Please design the bellows suction cup that forms the gripping end of a robot vacuum gripper. We use 50,000 a year, and it is thrown away when worn.

Datum: the fitting's flat shoulder, 12 mm across, facing down. Below it come a 5.5 mm stem from 0 to 3 mm and a 7 mm head from 3 to 8 mm, with a 3 mm air passage through both. The cup goes on by hand, without glue, and must seal on the stem.

It may reach 18 mm below the datum and land on flats 35 mm across. At 0.6 bar below the atmosphere it carries 7.4 N, and must be able to hold twice that. It must seal on faces 3 mm low or leaning by 10 degrees. Drawn down, it must support thin sheet at a fixed height and leave the passage open. Expect oil traces and up to 60 °C.

Twice 7.4 N at 0.06 N/mm² needs a circle 17.7 mm across, so the inner waist is 18.2 mm. One fold above a flared lip, both 30 mm in diameter, gives room for the lean and travel within 16 mm of height.

Nitrile rubber stands the oil. It is compression moulded, and the warm cup stretches off its core through the waist. The walls thin from 1.4 mm at the shoulder to about 0.8 mm near the rim, so the bellows flexes and the neck doesn't. Both hinges are rounded against cracking.

A 5 mm bore, 3.5 mm long, is stretched on the stem and squeezed in the 3 mm groove, which seals it. A 7 mm recess behind it takes the head.

Six pads, 1 mm high, sit under the roof 4.8 mm above the lip plane. They support the sheet, and the 3.25 mm gaps between them pass more air than the fitting does.

The model, in CadQuery:

```python
"""Suction cup. Heights count up from the lip's sealing face; the datum, the fitting's shoulder, is at z = 16."""

from math import cos, hypot, radians, sqrt, tan
import cadquery as cq

CUP_D = 30  # fold and lip alike
HEIGHT = 16
NECK_D = 13.5
NECK_CHAMFER = 1
BORE_D = 5
GRIP_LENGTH = 3.5  # the collar that sits in the fitting's groove
RECESS_D = 7  # room for the fitting's head
RECESS_R = 0.5
SHOULDER_D = 17
SHOULDER_TOP = 9.8
SHOULDER_FOOT = 8.2
SHOULDER_R = 1.8
SHOULDER_BLEND_R = 0.3  # into the neck above and the upper cone below
UPPER_SLOPE = 25
RIM_T = 0.9
RIM_TOP_R = 0.8
RIM_UNDER_R = 0.2
LOWER_SLOPE = 20
WAIST_R = 0.4
LIP_SLOPE = 19
LIP_T = 0.6
LIP_EDGE_R = 0.7
LIP_LAND = 0.5  # the flat ring that meets the work first
LIP_FACE_SLOPE = 14  # thickens the lip toward its root
SEAM_R = 0.1
BORE_SEAM_DEPTH = 0.4  # below the seat; the fitting's stem presses this bead flat
ROOF_SLOPE = 18  # thins the upper wall toward the rim
UPPER_WALL = 1.4  # at the shoulder's foot
LOWER_WALL = 0.85
FOLD_INNER_R = 0.4
WAIST_INNER_R = 1.2
HUB_D = 13.5
HUB_ROOT_D = 15
HUB_R = 0.5
PAD_COUNT = 6
PAD_CIRCLE_D = 10.5
PAD_LENGTH = 2.2
PAD_WIDTH = 1.8
PAD_HEIGHT = 1
PAD_R = 0.3
STROKE = 4.8  # until the pads land on the work


def rise(run, slope):
    """The height that a cone of this slope gains over a radial run."""
    return run * tan(radians(slope))


def apex(upper, upper_slope, lower, lower_slope):
    """Where a cone that rises outward through (r, z) upper meets one that falls outward through lower."""
    up, down = rise(1, upper_slope), rise(1, lower_slope)
    r = (lower[1] - upper[1] + up * upper[0] + down * lower[0]) / (up + down)
    return r, upper[1] + up * (r - upper[0])


NECK_TOP = (NECK_D / 2, HEIGHT)
NECK_FOOT = (NECK_D / 2, SHOULDER_TOP)
CONE_TOP = (SHOULDER_D / 2, SHOULDER_FOOT)
RIM_D = CUP_D - 2 * SEAM_R  # under its seam
RIM_TOP = (RIM_D / 2, SHOULDER_FOOT - rise((RIM_D - SHOULDER_D) / 2, UPPER_SLOPE))
RIM_UNDER = (RIM_D / 2, RIM_TOP[1] - RIM_T)
LIP_EDGE = (CUP_D / 2, LIP_T)
WAIST = apex(RIM_UNDER, LOWER_SLOPE, LIP_EDGE, LIP_SLOPE)
MOUTH = (CUP_D / 2 - LIP_LAND, 0)
FLOOR_POINT = (RIM_D / 2, RIM_UNDER[1] + LOWER_WALL / cos(radians(LOWER_SLOPE)))
ROOF_POINT = (SHOULDER_D / 2, SHOULDER_FOOT - UPPER_WALL / cos(radians(UPPER_SLOPE)))
INNER_WAIST = apex(FLOOR_POINT, LOWER_SLOPE, MOUTH, LIP_FACE_SLOPE)
INNER_FOLD = apex(FLOOR_POINT, LOWER_SLOPE, ROOF_POINT, ROOF_SLOPE)
HUB_Z = STROKE + PAD_HEIGHT
HUB_ROOT = (HUB_ROOT_D / 2, ROOF_POINT[1] + rise((SHOULDER_D - HUB_ROOT_D) / 2, ROOF_SLOPE))
HUB_EDGE = (HUB_D / 2, HUB_Z)
RECESS_MOUTH = (RECESS_D / 2, HUB_Z)
RECESS_TOP = (RECESS_D / 2, HEIGHT - GRIP_LENGTH)
RIM_Z = RIM_TOP[1] - rise(RIM_TOP_R, (90 - UPPER_SLOPE) / 2)  # the parting line, where the rim's rounding ends
BORE_SEAM_Z = HEIGHT - BORE_SEAM_DEPTH


def corner(sketch, point):
    """The sketch with its vertex at (r, z) selected."""
    return sketch.reset().vertices(cq.selectors.NearestToPointSelector((*point, 0)))


def shoulder_middle():
    """The point halfway along the shoulder's convex arc."""
    dr, dz = CONE_TOP[0] - NECK_FOOT[0], CONE_TOP[1] - NECK_FOOT[1]
    chord = hypot(dr, dz)
    sagitta = SHOULDER_R - sqrt(SHOULDER_R**2 - (chord / 2) ** 2)
    return (
        (NECK_FOOT[0] + CONE_TOP[0]) / 2 - sagitta * dz / chord,
        (NECK_FOOT[1] + CONE_TOP[1]) / 2 + sagitta * dr / chord,
    )


def outer_section():
    """Half section of the outside: fold, waist, lip, neck and shoulder."""
    section = cq.Sketch()
    points = [CONE_TOP, RIM_TOP, RIM_UNDER, WAIST, LIP_EDGE, (CUP_D / 2, 0),
              (0, 0), (0, HEIGHT), NECK_TOP, NECK_FOOT]
    for start, end in zip(points, points[1:]):
        section.segment(start, end)
    section.arc(NECK_FOOT, shoulder_middle(), CONE_TOP).assemble()
    corner(section, NECK_TOP).chamfer(NECK_CHAMFER)
    corner(section, NECK_FOOT).fillet(SHOULDER_BLEND_R)
    corner(section, CONE_TOP).fillet(SHOULDER_BLEND_R)
    corner(section, RIM_TOP).fillet(RIM_TOP_R)
    corner(section, RIM_UNDER).fillet(RIM_UNDER_R)
    corner(section, WAIST).fillet(WAIST_R)
    corner(section, LIP_EDGE).fillet(LIP_EDGE_R)
    return section.reset()


def inner_section():
    """Half section of the air way: lip face, waist, chamber, hub, recess and bore."""
    section = cq.Sketch().polygon(
        [(0, 0), MOUTH, INNER_WAIST, INNER_FOLD, HUB_ROOT, HUB_EDGE, RECESS_MOUTH, RECESS_TOP,
         (BORE_D / 2, HEIGHT - GRIP_LENGTH), (BORE_D / 2, HEIGHT), (0, HEIGHT), (0, 0)]
    )
    corner(section, INNER_WAIST).fillet(WAIST_INNER_R)
    corner(section, INNER_FOLD).fillet(FOLD_INNER_R)
    corner(section, HUB_ROOT).fillet(HUB_R)
    corner(section, HUB_EDGE).fillet(HUB_R)
    corner(section, RECESS_MOUTH).fillet(RECESS_R)
    corner(section, RECESS_TOP).fillet(RECESS_R)
    return section.reset()


outside = cq.Workplane("XZ").placeSketch(outer_section()).revolve(360, (0, 0, 0), (0, 1, 0))
air_way = cq.Workplane("XZ").placeSketch(inner_section()).revolve(360, (0, 0, 0), (0, 1, 0))

# Seam beads around the rim and in the bore; the rim bead's flat back is buried in the wall
back = SEAM_R * cos(radians(45))
rim_seam = (
    cq.Workplane("XZ")
    .moveTo(RIM_D / 2 - back, RIM_Z - back)
    .threePointArc((CUP_D / 2, RIM_Z), (RIM_D / 2 - back, RIM_Z + back))
    .close()
    .revolve(360, (0, 0, 0), (0, 1, 0))
)
bore_seam = (
    cq.Workplane("XZ")
    .pushPoints([(BORE_D / 2, BORE_SEAM_Z)])
    .circle(SEAM_R)
    .revolve(360, (0, 0, 0), (0, 1, 0))
)

# Radial support pads under the hub, with rounded soles
pads = (
    cq.Workplane("XY")
    .workplane(offset=HUB_Z)
    .polarArray(PAD_CIRCLE_D / 2, 0, 360, PAD_COUNT)
    .slot2D(PAD_LENGTH, PAD_WIDTH)
    .extrude(-PAD_HEIGHT)
    .faces("<Z")
    .edges()
    .fillet(PAD_R)
)

result = outside.cut(air_way).union(rim_seam).union(bore_seam).union(pads)
```
